A short link is needed between a snap hook and the cam buckle of a shoulder strap, on the wearer's flank. Taking the bar in the hook's eye as datum, the buckle's bar lies parallel to it, about 29 mm away. Both bars are 4 mm thick and sit in slots 26 mm wide. The link carries up to 200 N in line with the strap, and must let hook and buckle tilt against each other as the wearer bends. It lies on clothing, so it should have no hard edges, and it is washed with the harness. Ten are needed a year.

With only 29 mm between the bars there is little room for a normal sewn lap, and a lap is what carries the load in a webbing loop. So the 25 mm polyester webbing goes round the hook's bar, up round the buckle's bar, and round the hook's bar a second time. Bar tacks through all the plies then close it. Friction on the double turn takes part of the pull off the stitches.

At least two plies carry the load: 200/(2 × 25 × 1.5) = 2.7 MPa. Webbing tilts on round bars by itself, which a metal link would need a joint to do. The piece is a straight cut of about 125 mm with no holes, and it is threaded on before it is sewn.

The model, in CadQuery:

```python
"""Front tie."""

import cadquery as cq

WEB_W, WEB_T = 25, 1.5
PLY = WEB_T + 0.1  # from one layer of a sewn lap to the next
BAR_R = 2
WRAP_R = BAR_R + WEB_T / 2
EYE_L = 10  # from the hook's bar to the webbing's outer end, after its second turn
TIE_SPAN = 28.5566  # from the hook's bar to the buckle's

# it goes on round the hook's eye a second time, and is bar-tacked through all plies
BUCKLE_X, BUCKLE_R = PLY / 2, WRAP_R + PLY / 2
OUTER_R = WRAP_R + PLY
near = -WEB_T / 2
far = WEB_T / 2

webbing = (
    cq.Workplane("XY")
    # the side toward the bars
    .moveTo(WRAP_R + near, TIE_SPAN - 2 * BAR_R)
    .lineTo(WRAP_R + near, 0)
    .threePointArc((0, -WRAP_R - near), (-WRAP_R - near, 0))
    .lineTo(BUCKLE_X - BUCKLE_R - near, TIE_SPAN)
    .threePointArc((BUCKLE_X, TIE_SPAN + BUCKLE_R + near), (BUCKLE_X + BUCKLE_R + near, TIE_SPAN))
    .lineTo(OUTER_R + near, 0)
    .threePointArc((0, -OUTER_R - near), (-OUTER_R - near, 0))
    .lineTo(-OUTER_R - near, EYE_L)
    # and back along the outer side
    .lineTo(-OUTER_R - far, EYE_L)
    .lineTo(-OUTER_R - far, 0)
    .threePointArc((0, -OUTER_R - far), (OUTER_R + far, 0))
    .lineTo(BUCKLE_X + BUCKLE_R + far, TIE_SPAN)
    .threePointArc((BUCKLE_X, TIE_SPAN + BUCKLE_R + far), (BUCKLE_X - BUCKLE_R - far, TIE_SPAN))
    .lineTo(-WRAP_R - far, 0)
    .threePointArc((0, -WRAP_R - far), (WRAP_R + far, 0))
    .lineTo(WRAP_R + far, TIE_SPAN - 2 * BAR_R)
    .close()
    .extrude(WEB_W / 2, both=True)
)

result = webbing
```
